Grass winds round the axle of a mower's caster and works into the bearing. A guard is needed on the side where the axle enters the wheel; it also locates the wheel along the axle. Measure outwards from the wheel's mid-plane.

- Axle: 8 mm stainless rod, straight to 27 mm, then bent upwards on a 12 mm centreline radius.
- Bearing: inner ring 8 x 11.5 mm, outer face at 19 mm. The ring bears on the guard; everything outside it turns.
- Wheel: side face at 23 mm, with a bearing mouth 20 mm across.
- Wheel's side thrust: 30 N towards the bend.
- Constant wet grass and grit; no upkeep.
- 200,000 a year, fitted by hand press without fasteners.

One round piece does both jobs. A sleeve, 11.2 mm across at its end, reaches into the wheel's mouth and touches only the bearing's inner ring. 30 N on that 44 mm² face is 0.7 MPa.

Outside the wheel the sleeve spreads into a 32 mm disc, which covers the 20 mm mouth by 6 mm all round. It runs 0.8 mm clear of the wheel's face, so it doesn't rub. Its back tapers towards the rod and stiffens the thin rim.

The bore is 7.94 mm, a light press on the 8 mm rod. The shield is pushed along until the start of the bend stops it, so thrust goes into the rod's shape and doesn't rely on grip.

Acetal is springy enough for that press fit and hardly swells when wet. The form has no undercut, so a plain two-plate mould makes it.

CAD program (CadQuery, mm):

```python
"""Caster shield. Pushed on until the spindle's bend stops it; the wheel's inner bearing stands against it."""

import cadquery as cq

CASTER_HALF = 23
ROD_D = 8
ROD_BEND = 12
ROD_OFFSET = 39
WHEEL_BEARINGS = (13, -11)
BEARING_698 = (8, 19, 6)


def section(*corners):
    """The half section, as radius and height, of a round piece."""
    return cq.Workplane("XZ").polyline(corners).close()


z, top, bore = WHEEL_BEARINGS[0] + BEARING_698[2], ROD_OFFSET - ROD_BEND + 0.9, ROD_D / 2 - 0.03
shield = section(
    (bore + 0.2, z),
    (5.6, z),
    (5.8, CASTER_HALF + 0.8),
    (16, CASTER_HALF + 0.8),
    (15.8, CASTER_HALF + 2),
    (7, top),
    (bore + 0.4, top),
    (bore, top - 0.5),
    (bore, z + 2),
).revolve(360, (0, 0, 0), (0, 1, 0))

result = shield
```
